This part closes the back of a CRT monitor and lets out the warm air from 80 W, without a fan. Vents may be 4 mm wide at most. Datum: centre line x, front y = 0, shelf z = 0 (mm).

It bears at y 372 on the top cover's rear flanges. These are 16 wide, inside a 346 outline with its top at z 307, and have 4.1 holes for push rivets at (0, ±140; z 298) and (±164; z 110). The connector panel spans x ±140 and ends at z 136; its back is also at y 372, with M4 nuts at x ±133, z 30 and 122. Its sockets and screw heads lie within x ±123, z 34 to 120, and reach y 390; a wall behind the set must not touch them.

The tray ends at y 370: floor top z 9, sides' inner faces x ±162 up to z 33, where the sides step outward. This part slides on from behind, together with the top cover, and must find its own height. The tube's neck board reaches y 387 over x ±58, z 140 to 246. Stay within y 480. Mains is inside. Yearly need: 4,000.

Flame-retardant ABS, injection moulded, because mains is inside and the shape is deep. The walls are 2.5 mm.

The flat plate lies on the flanges and the panel. A window of 250 × 94 leaves the sockets free. Above it a bulge of 296 × 158 clears the neck board and runs back to y = 431, 41 mm beyond the sockets, so a wall can't touch them. Its sides taper 3 degrees to leave the mould.

The bulge's back has 87 slots of 3 × 36, about 92 cm² in all. They run in the mould's opening direction and need no slides. But a wall that meets a bare flat back shuts all 87 and traps the warm air. So four hollow pegs, 10 mm across and 20 mm long, stand beside the slots at x ±134, z 150 and 268. They reach y = 451 and keep about 110 cm² open along the top and sides, more than the slots themselves. They are closed at the tip, and taper 1 degree to leave the mould.

A 3 mm rim fits inside the top cover's flanges. Two horns, 24 mm long with sloping undersides, ride up on the tray's floor and bring the screw holes into line. Small beads close the gap at the tray's end, beside the panel.

The model, in FreeCAD:

```python
"""Rear cover."""

import math

import FreeCAD as App
import Part
from FreeCAD import Vector

width, top, depth = 346, 307, 372
sheet = 1
m4_clear = 4.5
tray_x = 163
tray_z = 8
tray_y = (30, 370)
ledge_z = 33
flange_z = 68
floor_z = tray_z + sheet
vent = (3, 36)
rear_t, rear_flange, bulge, bulge_z, bulge_y = 2.5, 16, (296, 158), 209, 431
panel_y, horn_x, horn_long = depth, tray_x - sheet - 2, 24  # the rear cover bears on the outside of the top cover's flanges
panel_u = 140
window = (250, 94)
window_z = 76
rear_screws = [(s * 133, z) for s in (-1, 1) for z in (30, 122)]
rivet_d, rivets = 4, [(x, top - 9) for x in (-140, 0, 140)] + [(s * (width / 2 - 9), 110) for s in (-1, 1)]
rear_vents = [(9 * i, bulge_z + 44 * k) for i in range(-14, 15) for k in (-1, 0, 1)]
pegs, peg_d, peg_long, peg_draft = [(x, z) for x in (-134, 134) for z in (150, 268)], 10, 20, 0.35  # draft: 1 degree, off the radius at the tip
BACK = Vector(0, 1, 0)


def span(y, x0, z0, x1, z1):
    """A rectangle between two corners."""
    return Part.makePolygon([
        Vector(x0, y, z0), Vector(x1, y, z0), Vector(x1, y, z1), Vector(x0, y, z1), Vector(x0, y, z0),
    ])


def slab(y, corners, long, r=0):
    """A plate between two corners, with the corners of its outline rounded."""
    plate = Part.Face(span(y, *corners)).extrude(Vector(0, long, 0))
    if not r:
        return plate
    edges = [e for e in plate.Edges if abs(e.Vertexes[0].Y - e.Vertexes[1].Y) > 1e-6]
    return plate.makeFillet(r, edges)


def bores(y, points, d):
    """Holes through a wall that lies within 4 of the plane."""
    return [Part.makeCylinder(d / 2, 8, Vector(x, y - 4, z), BACK) for x, z in points]


def bulge_body(inset=0):
    x, z, r = bulge[0] / 2 - inset, bulge[1] / 2 - inset, 12 - inset
    long = bulge_y - inset - panel_y
    taper = long * math.tan(math.radians(3))
    end_y = panel_y + long
    cx, cz = x - r, z - r

    # two wedges make a cross, and a quarter of a cone fills each corner
    wide = Part.makeWedge(
        -x, panel_y, bulge_z - cz, bulge_z - cz, -x + taper,
        x, end_y, bulge_z + cz, bulge_z + cz, x - taper,
    )
    tall = Part.makeWedge(
        -cx, panel_y, bulge_z - z, bulge_z - z + taper, -cx,
        cx, end_y, bulge_z + z, bulge_z + z - taper, cx,
    )
    quarter = Part.makeCone(r, r - taper, long, Vector(0, 0, 0), Vector(0, 0, 1), 90)
    quarter = quarter.rotated(Vector(0, 0, 0), Vector(1, 0, 0), -90)
    corners = [
        quarter.rotated(Vector(0, 0, 0), BACK, 90 * i).translated(Vector(sx * cx, panel_y, bulge_z + sz * cz))
        for i, (sx, sz) in enumerate(((1, -1), (-1, -1), (-1, 1), (1, 1)))
    ]
    body = wide.multiFuse([tall] + corners).removeSplitter()
    end = max(body.Faces, key=lambda face: face.CenterOfMass.y)
    return body.makeFillet(4 - inset, end.Edges)


half, high, rim = width / 2 - 2, top - 2, (width / 2 - rear_flange - 0.5, top - rear_flange - 0.5)

opening = (-window[0] / 2, window_z - window[1] / 2, window[0] / 2, window_z + window[1] / 2)
cover = (
    slab(panel_y, (-half, ledge_z, half, high), rear_t, 2)
    .fuse(slab(panel_y, (-tray_x, tray_z, tray_x, flange_z), rear_t, 2))
    .cut(slab(panel_y, opening, rear_t, 4))
    .fuse(bulge_body())
    .cut(bulge_body(rear_t))
)

# a rim inside the top cover's flanges
cover = cover.fuse(
    slab(panel_y, (-rim[0], flange_z + 4, *rim), -3, 3)
    .cut(slab(panel_y, (-rim[0] + 1.8, flange_z, rim[0] - 1.8, rim[1] - 1.8), -3, 1.2))
)

# beads close the gap to the tray's end, beside the connector panel
bead = panel_y - tray_y[1] - 0.3
cover = cover.fuse(
    slab(panel_y, (-tray_x, tray_z, tray_x, ledge_z), -bead, 2)
    .cut(slab(panel_y, (-tray_x + rear_t, tray_z + rear_t, tray_x - rear_t, flange_z), -bead))
    .cut(slab(panel_y, (-panel_u - 1, 0, panel_u + 1, flange_z), -bead))
)

for s in (-1, 1):  # horns ride up on the tray's floor and bring the screw holes into line
    sections = [
        span(panel_y - y, s * horn_x - thick / 2, z, s * horn_x + thick / 2, floor_z + 16 - y / 50)
        for y, thick, z in ((0, 2, floor_z + 0.1), (5, 1.9, floor_z + 0.2), (horn_long, 1.4, floor_z + 10))
    ]
    cover = cover.fuse(Part.makeLoft(sections, True, True))

for x, z in pegs:  # they hold a wall off the vents; each is hollow from inside and closed at its tip
    peg, hollow = [
        Part.makeCone(r, r - peg_draft, peg_long, Vector(x, y, z), BACK)
        for r, y in ((peg_d / 2, bulge_y), (peg_d / 2 - rear_t, bulge_y - rear_t))
    ]
    cover = cover.fuse(peg).cut(hollow)

r, straight = vent[0] / 2, (vent[1] - vent[0]) / 2
outline = Part.Wire([
    Part.LineSegment(Vector(r, 0, -straight), Vector(r, 0, straight)).toShape(),
    Part.Arc(Vector(r, 0, straight), Vector(0, 0, straight + r), Vector(-r, 0, straight)).toShape(),
    Part.LineSegment(Vector(-r, 0, straight), Vector(-r, 0, -straight)).toShape(),
    Part.Arc(Vector(-r, 0, -straight), Vector(0, 0, -straight - r), Vector(r, 0, -straight)).toShape(),
])
slot = Part.Face(outline).extrude(Vector(0, rear_t, 0))
vents = [slot.translated(Vector(x, bulge_y - rear_t, z)) for x, z in rear_vents]

result = (
    cover.cut(vents)
    .cut(bores(panel_y, rear_screws, m4_clear))
    .cut(bores(panel_y, rivets, rivet_d + 1))
    .removeSplitter()
)
Part.show(result)
```
